Two cords hold up the thin card shell of a hanging lamp. Each passes through a 3 mm hole in a card facet and ends in a knot inside. This part sits between knot and facet and keeps the hole from tearing.

- Facet: flat card, 0.25 mm thick. Datum is the centre of its hole.
- The facet's free edge is 30 mm away and has a notch of 4 mm radius opposite the hole. Its side edges are 33 mm away. Stay clear of all of them.
- Cord 1.2 mm, doubled where it is knotted; knot about 5 mm across.
- Pull: 10 N at worst, if one cord takes a whole tug.
- The shell is lit from inside and folds flat for storage, so the part must be thin.
- Dry room. Two per lamp, 40,000 a year.

The knot's pull must be spread over thin card without adding a lump to the folded shell. A flat ring of card does this. It glues to the facet like any other paper joint, and a steel-rule die cuts it in one stroke.

The ring is 40 mm across. Its edge stays 10 mm from the facet's free edge and 6 mm from the notch, and the glued area is large for a 10 N pull. The 3 mm hole matches the facet's, so the 5 mm knot cannot follow the cord through.

At 0.5 mm the ring is twice as thick as the facet. If it took the full 10 N alone, the shear round the hole would be 10 / (π x 3 x 0.5) = 2.1 MPa.

The model, in OpenSCAD:

```openscad
// Patch.

$fn = 96;

CORD_HOLE = 3;
PATCH = 40;     // spreads the cord's pull over the facet
PATCH_T = 0.5;

module patch() {
    linear_extrude(PATCH_T)
        difference() {
            circle(d = PATCH);
            circle(d = CORD_HOLE);
        }
}

patch();
```
